Spray must not blow into a drone's hub through the gaps between its arm roots. Each gap needs a closure. The datum is the middle of the gap, in the plane where the closure stands.

1. Two horizontal plates, 2 mm thick, bound the gap 28 mm above and below the datum. Each has a slot of 12.4 x 2.4 mm at the middle.
2. The roots' upright webs bound it at 36.95 mm left and right. Flanges 6 mm thick, along both plates, narrow it to 23.1 mm each side. The corners between web and flange have a 2 mm radius.
3. In one gap, two leads of 2 and 2.5 mm pass out near the top, 6 to 14 mm beside the middle.
4. Water that gets in must drain.
5. A 58 V board lies inside and a petrol engine hangs below, so it must be self-extinguishing.
6. It goes in before the roots, which then slide in from outside, and before the upper plate, without tools. 300 a year.

A flat piece held by the two plates needs no screws. It is milled from 2 mm flame-retardant polycarbonate, which a laser would char, and which also insulates if a lead chafes. A 1 mm cutter leaves radii of 0.5 mm in the inner corners. They fill each corner by 0.21 mm on the diagonal, where 0.2 mm of play a side leaves 0.28 mm free.

Two tabs, 12 mm wide, enter the slots with 0.2 mm of play a side. They end flush with the plates' outer faces, 60 mm apart. The outline follows webs and flanges with 0.2 mm of play, and its corners are cut off by 3 mm to clear the roots' radii.

Beside the upper tab is a notch 8 mm wide and 5 mm deep for the two leads. An equal notch beside the lower tab, on the opposite side, lets water out. The outline is the same after half a turn, so the guard can't go in upside down, and one shape serves every gap.

The part in CadQuery (millimetres):

```python
"""Splash guard. Closes the gap between two roots. The upper notch passes leads, the lower one drains.
Drawn lying flat: y is up in the gap, and z points out of the hub from the guard's inner face, where the gap is narrowest."""

import math
import cadquery as cq

ARM_STEP = 60
ROOT_W = 60
ROOT_H = 56
ROOT_FLANGE_W = 84
ROOT_FLANGE_T = 6
PLATE_T = 2
GUARD_R, GUARD_T, GUARD_PLAY, GUARD_TAB, GUARD_NOTCH_W, GUARD_NOTCH_H = 124, 2, 0.2, 12, 8, 5  # splash guards between the roots

slant = math.radians(ARM_STEP / 2)
web, flange = ((GUARD_R * math.sin(slant) - w / 2) / math.cos(slant) - GUARD_PLAY for w in (ROOT_W, ROOT_FLANGE_W))
top, step = ROOT_H / 2 - GUARD_PLAY, ROOT_H / 2 - ROOT_FLANGE_T - GUARD_PLAY
quarter = [(web, step - 3), (web - 3, step), (flange, step), (flange, top)]
half = quarter + [(-x, y) for x, y in reversed(quarter)]

tab = cq.Workplane("XY").rect(GUARD_TAB, ROOT_H + 2 * PLATE_T).extrude(GUARD_T)
notches = (
    cq.Workplane("XY")
    .pushPoints([(s * (GUARD_TAB + GUARD_NOTCH_W) / 2, s * top) for s in (-1, 1)])
    .rect(GUARD_NOTCH_W, 2 * GUARD_NOTCH_H)
    .extrude(GUARD_T)
)

result = (
    cq.Workplane("XY")
    .polyline(half + [(-x, -y) for x, y in half])
    .close()
    .extrude(GUARD_T)
    .union(tab)
    .cut(notches)
)
```
